We need a fitting that joins a landing leg to the underside of a drone's frame beam, at the front left and, turned half round, at the rear right: 8,000 a year.

Datum: where the leg's axis meets the beam's underside. At the front left, x points left, y rearward, z up.

- Leg: tube 19.05 x 1.2 mm. Going down, it splays 10 degrees outward, and in that tilted plane it rakes 27 degrees forward. It ends 16 mm along its axis below the datum and is cross-drilled 4.2 mm, sideways, at 40 mm.
- Beam: 26 mm wide, centred on x = -16, with M5 threads there at y = 36 and 66.
- The frame's cross-member starts at y = -5, level with the beam's underside, and slopes down to 6 mm lower at y = -42.

A 3 g landing puts 182 N up through each leg; standing, it is 61 N. Expect mud, fertiliser and hosing.

The leg meets the beam at a compound angle and outside its edge, so neither a bent plate nor a standard tube clamp fits well. A die casting in A380 takes the angle into its shape.

A 4 mm plate lies under the beam with both M5 holes on the beam's centreline. From its outer end a round socket follows the leg. It is reamed 19.1 mm over 40 mm of depth, and its wall is still 2.6 mm at the mouth. Above the reamed part the core narrows and leaves a ledge. The tube's end bears on that ledge, so landing loads don't go through the cross bolt, which keeps the leg from pulling out or turning.

Flats on both sides give the bolt's head and nut a square seat. The core runs on to within 5 mm of the beam and keeps the walls even. The front edge is cut back at an angle to clear the cross-member. Powder coat covers the outside.

The model, in build123d:

```python
"""Leg socket B. The origin is the brief's datum, but z runs up the leg's axis and x along the cross bolt.
The skid is the bent tube whose two ends are a front and a rear leg."""

from collections import namedtuple
from math import atan2, copysign, cos, radians, sin, tan
from build123d import *

CUT = Mode.SUBTRACT
UP = (0, 0, 1)
PITCH = {2.5: 0.45, 3: 0.5, 4: 0.7, 5: 0.8, 6: 1, 8: 1.25}
Bore = namedtuple("Bore", "at along d depth kind", defaults=["drill"])    # kind: drill, ream or tap


def slope(angle):
    return tan(radians(angle))


def box(x0, x1, y0, y1, r=0):
    return [(x0, y0, r), (x1, y0, r), (x1, y1, r), (x0, y1, r)]


def rect(w, h, r=0, x=0, y=0):
    return box(x - w / 2, x + w / 2, y - h / 2, y + h / 2, r)


ARM_Z = 360
DRAFT = 1
CAST_DRAFT = 1.5
BEAM_X = 125
BEAM_H = 44
BEAM_UNDER = ARM_Z - BEAM_H / 2
SKID_X = 198
SKID_Y = -10
SKID_Z = 15
SKID_HALF = 305
SPLAY = 10
RAKE = 27
LEG_FLOOR, LEG_BOLT, LEG_SOCKET = 16, 40, 56
SOCKET_SCREWS, SOCKET_PLATE = (102, 72), 4          # from the skid's middle


def outline(corners, inset=0):
    """A face through corners (x, y) or (x, y, radius), moved inward by inset."""
    points = [Vector(c[0], c[1]) for c in corners]
    hand = copysign(1, sum(a.cross(b).Z for a, b in zip(points, points[1:] + points[:1])))
    bends = []
    for i, (corner, p) in enumerate(zip(corners, points)):
        a, b = (p - points[i - 1]).normalized(), (points[(i + 1) % len(points)] - p).normalized()
        turn = atan2(a.cross(b).Z, a.dot(b))
        p += Vector(-a.Y - b.Y, a.X + b.X) * (hand * inset / (1 + a.dot(b)))
        radius = max(corner[2] - inset * hand * copysign(1, turn), 0.2) if corner[2:] and corner[2] else 0
        reach = radius * tan(abs(turn) / 2)
        bends.append((p - a * reach, a, p + b * reach))
    edges = []
    for (start, way, end), (following, _, _) in zip(bends, bends[1:] + bends[:1]):
        if (end - start).length > 1e-6:
            edges.append(Edge.make_tangent_arc(start, way, end))
        edges.append(Edge.make_line(end, following))
    return Face(Wire(edges))


def tiers(levels, plane=Plane.XY, mode=Mode.ADD):
    """A ruled loft through levels (z, corners, inset)."""
    loft([plane.offset(z) * outline(corners, inset) for z, corners, inset in levels], ruled=True, mode=mode)


def pad(corners, z0, z1, draft=0, inset=0, plane=Plane.XY, mode=Mode.ADD):
    """An extrusion from z0 that narrows toward z1 by draft."""
    if draft:
        tiers([(z0, corners, inset), (z1, corners, inset + abs(z1 - z0) * slope(draft))], plane, mode)
    else:
        extrude(plane.offset(z0) * outline(corners, inset), z1 - z0, plane.z_dir, mode=mode)


def pegs(spots, d, z0, z1, draft=0, plane=Plane.XY, mode=Mode.ADD):
    """A round boss at each spot, d across at z0 and narrowing toward z1 by draft."""
    height = abs(z1 - z0)
    feet = [Plane(plane.from_local_coords((x, y, z0)), plane.x_dir, plane.z_dir * (z1 - z0)) for x, y in spots]
    add([Solid.make_cone(d / 2, d / 2 - height * slope(draft), height, foot) if draft else Solid.make_cylinder(d / 2, height, foot)
         for foot in feet], mode=mode)


def turned(profile, plane=Plane.XY, mode=Mode.ADD):
    """A revolve of corners (r, z) or (r, z, radius) about the plane's z axis."""
    revolve(Plane(plane.origin, plane.x_dir, -plane.y_dir) * outline(profile), Axis(plane.origin, plane.z_dir), mode=mode)


def drilled(bores):
    """Drilled, reamed and tapped holes, each with the run-out and the point of its drill."""
    for bore in bores:
        core, tip = pilot(bore)
        r = core / 2
        step = [(r, bore.depth), (r, tip)] if bore.kind == "tap" else []
        turned([(0, -1), (bore.d / 2, -1), (bore.d / 2, bore.depth), *step, (0, tip + 0.6 * r)], Plane(bore.at, z_dir=bore.along), CUT)


def pilot(bore):
    """The drill's diameter, and how deep its full diameter goes."""
    if bore.kind == "tap":
        return round(bore.d - PITCH[bore.d] + 0.001, 2 if bore.d < 3 else 1), bore.depth + 2 * PITCH[bore.d]
    if bore.kind == "ream":
        return (round(bore.d - 0.2, 1) if bore.d < 13 else int(2 * bore.d - 0.1) / 2), bore.depth
    return bore.d, bore.depth


CENTRE = [(0, 0)]


def skid_plane(sx):
    return Plane((sx * SKID_X, SKID_Y, SKID_Z), (0, sx, 0), (sx * cos(radians(SPLAY)), 0, sin(radians(SPLAY))))


def leg_point(z, end=1, back=0):
    """The leg's axis in the skid's own plane, back from where it passes height z."""
    v = (z - SKID_Z) / cos(radians(SPLAY)) - back * cos(radians(RAKE))
    return Vector(end * (SKID_HALF - v * slope(RAKE)), v, 0)


def leg_axis(sx, sy, z):
    """A point of a leg and its upward direction, in the product."""
    here, below = (skid_plane(sx).from_local_coords(leg_point(z, sx * sy, back)) for back in (0, 1))
    return here, here - below


def socket_frame(sx, sy):
    top, up = leg_axis(sx, sy, BEAM_UNDER)
    return Plane(top, skid_plane(sx).z_dir, up)


def seen_from(plane, way):
    return plane.to_local_coords(plane.origin + Vector(way))


def cross_bore(middle, way, d, across):
    return Bore(Vector(middle) - Vector(way) * across / 2, way, d, across + 1)


def beam_underside(hand):
    """The beam's underside as a leg socket sees it, with x and y as in the product."""
    frame = socket_frame(1, hand)
    return Plane(frame.to_local_coords(Vector(0, SKID_Y, BEAM_UNDER)), seen_from(frame, (1, 0, 0)), seen_from(frame, UP))


def socket_bores(hand):
    under = beam_underside(hand)
    return [Bore((0, 0, -LEG_SOCKET), UP, 19.1, LEG_SOCKET - LEG_FLOOR, "ream"), cross_bore((0, 0, -LEG_BOLT), (1, 0, 0), 4.2, 27),
            *[Bore(under.from_local_coords((BEAM_X, hand * y, 0)), -under.z_dir, 5.5, SOCKET_PLATE + 1) for y in SOCKET_SCREWS]]


raw = False
hand = -1
raw = raw

under = beam_underside(hand)
plan = [(x, hand * y, 5) for x, y in ((114, 63), (137, 63), (154, 128), (140, 141), (114, 141))]
with BuildPart() as room:
    pegs(CENTRE, 18, -LEG_SOCKET, 10, CAST_DRAFT)
    split(bisect_by=under.offset(-SOCKET_PLATE - 1), keep=Keep.BOTTOM)
with BuildPart() as socket:
    pegs(CENTRE, 26.6, 12, -LEG_SOCKET, DRAFT)
    pad(rect(28, 10, 1), 12, -LEG_SOCKET + 6, DRAFT)    # flats for the bolt
    split(bisect_by=under, keep=Keep.BOTTOM)
    loft([under * outline(plan), Pos(0, 0, -SOCKET_PLATE / under.z_dir.Z) * (under * outline(plan, 0.3))], ruled=True)
    edge = under.from_local_coords((0, hand * 141.5, 0))
    split(bisect_by=Plane(edge, z_dir=under.z_dir + under.y_dir * hand * 0.25), keep=Keep.BOTTOM)    # clears the cross-member
    add(room.part, mode=CUT)
    if not raw:
        drilled(socket_bores(hand))

result = socket.part
```
